- Covers the outer end of a rocking pivot on a welding robot and stops its pin from working out.
- Sits on the flat face of a bearing block. Datum: pivot axis on that face.
- The block has a Ø26 needle bearing flush with the face and two M4 threads at 23 mm either side of the axis. Its nearest edge is 34 mm from the axis. The screws are M4 x 12 with button heads, 7.6 mm across and 2.2 mm high.
- The Ø20 pin ends 1 mm below the face and rocks through about 12 degrees. It is a light press in its other part, so it pushes on the cover only if it creeps.
- Welding spatter and grinding dust; nothing should stand out to catch a cable.
- Four per robot, 1,600 a year.

With no steady load, the cover only has to be flat, closed and stiff enough to hold a creeping pin. A plain disc turned from 6061 bar does this, and the two screw holes are drilled afterwards.

The disc is 64 mm across. That covers the bearing and both screws and stays 2 mm inside the block's nearest edge. It is 6 mm thick, so the screw heads can sink 2.5 mm and lie flush, with 3.5 mm of metal left under them. The inner face is flat: the pin has 1 mm of room before it touches, so in normal running nothing rubs. The rims have 1 mm chamfers, so no sharp edge faces the cables.

The model, in build123d:

```python
"""Pivot cap."""

import math
from collections import namedtuple
from functools import cache
from build123d import *

EDGE = 0.5
Holes = namedtuple("Holes", "places d depth kind sink spare", defaults=("through", None, 3))  # sink: (d, depth), or (d,) for a countersink
PITCH = {3: 0.5, 4: 0.7, 5: 0.8, 6: 1, 8: 1.25, 10: 1.5, 12: 1.75, 30: 1.5, 32: 1.5}
CLEAR = {3: 3.4, 4: 4.5, 5: 5.5, 6: 6.6, 8: 9, 10: 11}
CUT = Mode.SUBTRACT


def polar(r, angle):
    return r * math.cos(math.radians(angle)), r * math.sin(math.radians(angle))


def circle(r, count, start=0, at=(0, 0)):
    return [(at[0] + x, at[1] + y) for x, y in (polar(r, start + 360 * k / count) for k in range(count))]


def box(x0, x1, y0, y1, r=0):
    return [(x, y, r) if r else (x, y) for x, y in ((x0, y0), (x1, y0), (x1, y1), (x0, y1))]


def on(face, at, points):
    """Places on the face that looks along "+X" ... "-Z"; points are the two other coordinates, in x, y, z order."""
    k = "XYZ".index(face[1])
    normal = [int(face[0] + "1") * (i == k) for i in range(3)]
    return [Plane((*p[:k], at, *p[k:]), z_dir=normal).location for p in points]


def outline(points, plane=Plane.XY):
    """A closed outline; a third number rounds that corner."""
    with BuildSketch(plane) as sketch:
        Polygon(*[p[:2] for p in points], align=None)
        for p in points:
            if len(p) > 2:
                fillet(sketch.vertices().sort_by_distance((*p[:2], 0))[0], p[2])
    return sketch.sketch


def turned(profile, mode=Mode.ADD, axis="Z", at=(0, 0)):
    """Revolves (radius, height) points about "X", "Y" or "Z", through the point at."""
    k = "XYZ".index(axis)
    origin, way = (*at[:k], 0, *at[k:]), Vector(*[i == k for i in range(3)])
    across = Vector(0, 1, 0) if axis == "X" else Vector(1, 0, 0)
    revolve(outline(profile, Plane(origin, across, across.cross(way))), Axis(origin, way), mode=mode)


def broken(profile, size=EDGE):
    """A turned profile with its square outside corners chamfered."""
    out, count = [], len(profile)
    hand = math.copysign(1, sum(a[0] * b[1] - b[0] * a[1] for a, b in zip(profile, [*profile[1:], profile[0]])))
    for k, p in enumerate(profile):
        a, b = (Vector(*profile[(k + i) % count][:2]) - Vector(*p[:2]) for i in (-1, 1))
        if len(p) == 2 and p[0] and hand * b.normalized().cross(a.normalized()).Z > 0.9:
            cut = min(size, 0.4 * a.length, 0.4 * b.length)
            out += [(p[0] + cut * v.normalized().X, p[1] + cut * v.normalized().Y) for v in (a, b)]
        else:
            out.append(p)
    return out


def ring(bore, d, start, end, size=EDGE):
    return broken(box(bore / 2, d / 2, start, end), size)


@cache
def hole_tool(d, depth, kind, sink, spare):
    r, mouth = d / 2, 1
    top = [(r, mouth)] if not sink else [(sink[0] / 2, mouth), (sink[0] / 2, -sink[1]), (r, -sink[1])] if sink[1:] else [(sink[0] / 2, mouth), (sink[0] / 2, 0), (r, r - sink[0] / 2)]
    if kind == "blind tap":
        core, deep = r - PITCH[d] / 2, depth + spare * PITCH[d]
        floor = [(r, -depth), (core, -depth), (core, -deep), (0, -deep - core * math.tan(math.radians(20)))]
    else:
        floor = [(r, -depth), (0, -depth)]
    with BuildPart() as tool:
        turned([(0, mouth), *top, *floor])
    return tool.part


def drill(*patterns):
    """Cuts hole patterns: "through", "tap" and "fine tap" (through), "blind tap", "ream" (through) or "flat" (a blind hole or spot face)."""
    for holes in patterns:
        tool = hole_tool(holes.d, holes.depth + (holes.kind not in ("blind tap", "flat")) * 0.5, holes.kind, holes.sink, holes.spare)
        with Locations(*holes.places):
            add(tool, mode=CUT)


def clearance(points, thread, top, depth, sink=None):
    return Holes(on("+Z", top, points), CLEAR[thread], depth, "through", sink)


PIVOT_CAP_R, PIVOT_CAP_T, PIVOT_SCREWS = 32, 6, circle(23, 2)
PIVOT_CAP = ring(0, 2 * PIVOT_CAP_R, 0, PIVOT_CAP_T, 1)
PIVOT_CAP_HOLES = clearance(PIVOT_SCREWS, 4, PIVOT_CAP_T, PIVOT_CAP_T, (8.5, 2.5))

with BuildPart() as cap:
    turned(PIVOT_CAP)
    drill(PIVOT_CAP_HOLES)

result = cap.part
```
